- Spreads the pull of four bolts under a hollow cross beam, so that the beam's wall isn't pressed in.
- The beam is a 50.8 mm square tube with a 4 mm wall and 6 mm corner radii.
- Datum: the beam's middle. M12 bolts pass up through it on its centre line, 54 and 162 mm to each side. Each is tightened to 25 kN, and its 18 mm hexagon head bears directly on this part.
- Rotating spikes pass behind the beam, so stay within 40 mm of the bolt line. In front there is less room: at the beam's middle a parking stand's socket hangs below it, 35 mm from the bolt line.
- It is fitted from below after painting, and stays outdoors.
- Quantity: 1,500 a year.

The bolts pull in the middle of the tube's face, but the strength is in its side walls. A flat plate bridges between them: 48 mm wide, just inside the tube's 50.8 mm, and 8 mm thick.

One plate, 400 mm long, serves all four bolts and reaches 38 mm past the outer ones. These are the worst place. With 25 kN spread over an 18 mm head and walls 46.8 mm apart, the bending is 236 Nm. Averaged over the 92 mm of length that falls to an outer bolt, less the hole, that is 282 MPa. Near the head it is more: a load on 18 mm bends mainly some 45 mm of the plate, at about 490 MPa even without the hole. The steel there yields a little as the bolt is tightened, and passes load outward. Fully yielded, the 92 mm carries about 446 Nm in S355, but only 295 Nm in S235. That is just a quarter above the 236 Nm, and with the friction in its thread a bolt tightened by torque can pull a quarter too hard. That calls for S355.

It is laser-cut, with 13.5 mm holes that match the play in the beam. The 5 mm corner radii help the powder coat to hold. As it is bolted rather than welded, it is coated on its own.

The part in CadQuery (millimetres):

```python
"""Clamp plate. z = 0 is its underside, 33.4 mm below the beam's middle."""

import cadquery as cq

BOLT_HOLE = 13.5
PLATE_T = 8
BASE_BOLT_PITCH = 108
CLAMP_L, CLAMP_W = 400, 48  # under the beam; it leads the bolts' pull into the side walls
BASE_BOLT_XS = [(k - 1.5) * BASE_BOLT_PITCH for k in range(4)]

plate = (
    cq.Workplane("XY")
    .rect(CLAMP_L, CLAMP_W)
    .extrude(PLATE_T)
    .edges("|Z")
    .fillet(5)
    .faces(">Z")
    .workplane(origin=(0, 0, PLATE_T))
    .pushPoints([(x, 0) for x in BASE_BOLT_XS])
    .hole(BOLT_HOLE)
)

result = plate
```
